Heights are from the top of a 50 mm wide steel floor tube, on which this part stands.
- It holds the gear motor that drives a deck lift by two roller chains.
- Gearbox: sits on top with its shaft down; 90 mm square flange, 80 mm pilot standing 3 mm proud, four M6 clearance holes on a 100 mm circle.
- Sprockets: on the shaft, teeth at 47 and 68 mm; with their hubs they fill the space from 22 to 92 mm.
- Chains: each loop is 77 mm wide overall. One leaves to each side, both leaning 22.5° from square across the tube, toward the same end.
- Load: up to 270 N in one chain, plus 5 kg.
- Yearly need: 10. Sheltered outdoor use.

Chains leave on both sides, so the support must be open there. A U of 6 mm S235 plate, upside down, stands with one leg behind the other along the tube, so both sides stay open. It is laser cut, folded twice at 8 mm inside radius and welded to the tube.

- Height: 105 mm puts the plate's underside at 99 mm, 7 mm above the upper sprocket's hub.
- Length: 150 mm over the legs leaves 138 mm inside. Where the leaning chain passes the leg's edge, about 6 mm stays free.
- Width: 100 mm carries the whole 90 mm flange.

An 80.4 mm hole centres the gearbox. Four M6 threads, one diameter deep in the plate, take its screws from above, so no nuts have to be held among the sprockets. The same hole can locate a jig for drilling the lift's other bearing seats after welding, which sets the chain spans.

The part in FreeCAD (millimetres):

```python
"""Motor bridge.

x runs along the floor tube. z = 0 is the underside of the top plate, 99 above the tube; the legs reach down to z = -99.
"""

import math

import FreeCAD as App
import Part
from FreeCAD import Vector

BRIDGE_T = 6
BRIDGE = (150, 100, 105)
Z = Vector(0, 0, 1)


def polar(radius, degrees):
    return radius * math.cos(math.radians(degrees)), radius * math.sin(math.radians(degrees))


def bolt_circle(diameter, count, start=0):
    return [polar(diameter / 2, start + 360 * k / count) for k in range(count)]


def through(points, d, thickness):
    """Holes through a plate that lies on z = 0."""
    return [Part.makeCylinder(d / 2, thickness + 2, Vector(x, y, -1), Z) for x, y in points]


def arched_block(long, wide, bottom, top, radius):
    """A block centred on x and y, with its two upper edges along y rounded."""
    block = Part.makeBox(long, wide, top - bottom, Vector(-long / 2, -wide / 2, bottom))
    edges = [
        e for e in block.Edges
        if abs(e.CenterOfMass.z - top) < 0.01 and abs(abs(e.CenterOfMass.x) - long / 2) < 0.01
    ]
    return block.makeFillet(radius, edges)


LIFT_MOTOR_PILOT, LIFT_MOTOR_SCREWS = 80, bolt_circle(100, 4, 45)
BRIDGE_HOLES = through(LIFT_MOTOR_SCREWS, 6, BRIDGE_T)


def motor_bridge():
    long, wide, high = BRIDGE
    radius = 8
    bottom = BRIDGE_T - high
    outside = arched_block(long, wide, bottom, BRIDGE_T, radius + BRIDGE_T)
    inside = arched_block(long - 2 * BRIDGE_T, wide, bottom, 0, radius)
    pilot = through([(0, 0)], LIFT_MOTOR_PILOT + 0.4, BRIDGE_T)
    return outside.cut(inside).cut(pilot + BRIDGE_HOLES).removeSplitter()


result = motor_bridge()
Part.show(result)
```
